Each of a drone's four motor pods has a coloured light underneath. This part covers the light, lets it be seen from below and from the side, and carries its circuit board. That makes 120,000 a year.

Measured from the pod's axis and up from its flat underside, which reaches out to a radius of 19 mm:
- Light chamber: round bore, 30.5 mm across at the underside and 30.2 mm at a height of 8 mm.
- Two ledges face upward at a height of 8 mm, on opposite sides, each 7 mm wide.
- Light board: 22 mm across, 1 mm thick, a 2.5 mm hole in its middle, underside at 2.5 mm. Its LEDs point down. A thread-forming screw, 2.2 x 6.5 mm, holds it from above.
- Goes in from below with the board already on it, by hand.
- Rotor vibration, sun, grass, occasional knocks.

It must be clear, stand knocks and flex at a catch, so I mould it in polycarbonate. The visible part is a shallow dome, 5.5 mm deep with a 1.4 mm wall, whose rim of 18 mm radius closes the bore, but for a slit up to 0.5 mm wide at each finger.

Two low walls, each spanning 100 degrees, centre it in the bore. Between them stand two springy fingers about 5 mm wide. Once in, their barbs reach some 0.37 mm over the ledges in the middle and 0.53 mm at the corners, where they bear. Their tips have 0.5 mm of height to spare, so that they are sure to drop in. Passing the bore bends a finger 8 mm long and about 1.3 mm thick by 0.73 mm, since the straight barb's corners stand further over the round bore than its middle. That is some 2.2% strain, which polycarbonate takes at assembly.

A flat barb with even 0.25 mm to spare would leave the lens loose, to rattle with the rotors. So the underside of each barb slopes, from a height of 7.7 mm at the finger to 8.5 mm at the tip; the finger stays bent by some 0.2 mm and draws the rim up against the pod. That is a lasting strain of 0.6%: the pull eases as the polycarbonate creeps, but no gap opens. The slope also lets the lens go, but only at a pull of some 20 N, and friction adds to that.

The barbs would be undercuts. Notches in the rim let the mould reach them straight from below, so no slides are needed. A central post of 5.5 mm ends at 2.5 mm and takes the board's screw. A 1.75 mm hole in a 4.4 mm post, which would do in PC-ABS, is too tight and its wall too thin for a thread-forming screw in clear polycarbonate, which may crack. So the hole is 1.9 mm (0.85 of the screw's diameter) and the post 5.5 mm (2.5 times). The post's wall of 1.8 mm is thicker than the dome's, so a faint sink mark may show below its foot.

The part in FreeCAD (millimetres):

```python
"""Lens. Z points up along the pod's axis; the pod's flat underside is at z = -11."""

import math
import FreeCAD as App
import Part
from FreeCAD import Vector

DRAFT, SHUT_OFF = 1, 3  # the edges of a window, where the mould's halves shut on each other, lean more
SCREW_PILOT = 1.9  # 0.85 of the screw's diameter, and the post 2.5 times, as clear polycarbonate cracks easily
BOSS_D = 5.5
POD_BOTTOM = -11
CHAMBER_R, LEDGE_Z = 15, -3
LENS_R, LENS_BOTTOM, LENS_WALL, FINGER_W, FINGER_T, LENS_BARB, LENS_BARB_Z = 18, -16.5, 1.4, 5, 1.2, 0.6, LEDGE_Z + 0.5
LIGHT_Z = -8.5

ORIGIN, Z_DIR = Vector(0, 0, 0), Vector(0, 0, 1)


def post(d, z0, z1, draft=DRAFT, at=(0, 0)):
    """A round post of diameter d at z0, which narrows toward z1; a negative draft widens it."""
    high = abs(z1 - z0)
    return Part.makeCone(d / 2, d / 2 - high * math.tan(math.radians(draft)), high, Vector(*at, z0), Vector(0, 0, z1 - z0))


def finger_way():
    """What bounds a finger of the lens; it narrows toward the barb, as the mould's halves shut along its sides."""
    sections = []
    for high in (0, 14):
        inset = high * math.tan(math.radians(SHUT_OFF))
        x, y = (FINGER_W + 0.5) / 2 - inset, 9 / 2 - inset
        mid, z = CHAMBER_R + 1, POD_BOTTOM - 2 + high
        sections.append(Part.makePolygon([
            Vector(-x, mid - y, z), Vector(x, mid - y, z), Vector(x, mid + y, z), Vector(-x, mid + y, z), Vector(-x, mid - y, z)]))
    return Part.makeLoft(sections, True, True)


def dome_arc(z0, r, z1):
    """An arc in the XZ plane, level at (0, z0), which rises to (r, z1)."""
    high = z1 - z0
    radius = (r**2 + high**2) / (2 * high)
    half = math.atan2(high, r)
    middle = Vector(radius * math.sin(half), 0, z0 + radius * (1 - math.cos(half)))
    return Part.Arc(Vector(0, 0, z0), middle, Vector(r, 0, z1)).toShape()


# a clear dome under each pod
spigot = CHAMBER_R + 0.05
rim = Part.makePolygon([
    Vector(spigot - FINGER_T, 0, POD_BOTTOM - 1.4),
    Vector(spigot - FINGER_T, 0, POD_BOTTOM),
    Vector(LENS_R, 0, POD_BOTTOM),
    Vector(LENS_R - 0.05, 0, POD_BOTTOM - 1.1),
])
profile = Part.Wire([
    Part.makeLine(Vector(0, 0, LENS_BOTTOM), Vector(0, 0, LENS_BOTTOM + LENS_WALL)),
    dome_arc(LENS_BOTTOM + LENS_WALL, spigot - FINGER_T, POD_BOTTOM - 1.4),
    *rim.Edges,
    dome_arc(LENS_BOTTOM, LENS_R - 0.05, POD_BOTTOM - 1.1),
])
lens = Part.Face(profile).revolve(ORIGIN, Z_DIR, 360)

# a short wall centres the lens, a springy finger holds it; the barb's sloped underside draws the rim up against the pod
wall_points = [Vector(r, 0, z) for r, z in (
    (spigot - FINGER_T, POD_BOTTOM), (spigot, POD_BOTTOM), (spigot - 0.05, POD_BOTTOM + 2), (spigot - FINGER_T + 0.05, POD_BOTTOM + 2))]
wall = Part.Face(Part.makePolygon(wall_points + wall_points[:1])).revolve(ORIGIN, Z_DIR, 100)

finger_points = [Vector(-FINGER_W, y, z) for y, z in (
    (spigot - FINGER_T - 0.6, POD_BOTTOM - 2), (spigot - 0.4, POD_BOTTOM - 2), (spigot - 0.25, LENS_BARB_Z - 0.8),
    (spigot + LENS_BARB, LENS_BARB_Z), (spigot + LENS_BARB, LENS_BARB_Z + 0.4),
    (spigot - 0.5, LENS_BARB_Z + 2.4), (spigot - FINGER_T - 0.2, LENS_BARB_Z + 2.4))]
finger = Part.Face(Part.makePolygon(finger_points + finger_points[:1])).extrude(Vector(2 * FINGER_W, 0, 0))
finger = finger.common(finger_way())

for turn in (0, 180):
    lens = lens.fuse(wall.rotated(ORIGIN, Z_DIR, turn - 50))
    lens = lens.fuse(finger.rotated(ORIGIN, Z_DIR, turn))
lens = lens.removeSplitter()

# the core's way to each barb
for y in (spigot + 2.15, -spigot - 2.15):
    lens = lens.cut(Part.makeBox(FINGER_W + 1, 5, 6, Vector(-(FINGER_W + 1) / 2, y - 2.5, POD_BOTTOM - 5)))

lens = lens.fuse(post(BOSS_D, LIGHT_Z, LENS_BOTTOM + 0.7, -DRAFT))
lens = lens.cut(Part.makeCylinder(SCREW_PILOT / 2, 6.5, Vector(0, 0, LIGHT_Z - 6.5)))

result = lens.removeSplitter()
Part.show(result)
```
